We need 1,200 a year of the piece that keeps a drone's rotor from pulling its shaft up out of the lower bearing.

Datum is the underside of that bearing's inner ring, which is 12 mm in the bore and 17.1 mm across its face. The 12 mm shaft ends 0.5 mm above this datum and has an M5 thread in its end, pointing down. An M5 button-head screw, its head 9.5 mm across, comes from below and draws the piece against the ring with about 1 kN. The rotor adds up to 150 N of lift, in the same direction as the clamping. The seal in the bearing's outer ring doesn't turn, and begins at 17.3 mm diameter.

The piece spins at up to 4,000 rpm, and damp air reaches it.

The screw's head is 9.5 mm wide and the ring's bore is 12 mm, so the head alone would slip through. A washer has to bridge that step.

It is 16 mm across, which gives it a 2 mm wide seat on the inner ring and keeps it clear of the outer one. The 5.5 mm hole passes the M5 screw. Because the shaft stops 0.5 mm short, the washer bears on the ring and not on the shaft.

Thickness comes from bending between head and ring. 1,150 N over the head's rim is 39 N/mm; with 1.25 mm of overhang a 2 mm plate sees about 72 MPa. A closer ring calculation may double that and still stay under the steel's yield, about 240 MPa.

I turn it from stainless 303 bar, which machines easily and doesn't rust in damp air. Facing both sides on the lathe keeps them parallel, so the ring is drawn up square.

The part in CadQuery (millimetres):

```python
"""Thrust washer. Its lower face, on the screw's head, is z = 0; the brief's datum, the underside of the inner ring, is z = 2."""

import cadquery as cq

CLEAR = {3: 3.4, 4: 4.5, 5: 5.5, 6: 6.6}


def ring(outer, bore, height):
    return cq.Workplane("XY").circle(outer / 2).circle(bore / 2).extrude(height)


THRUST_WASHER = (16, CLEAR[5], 2)

result = ring(*THRUST_WASHER)
```
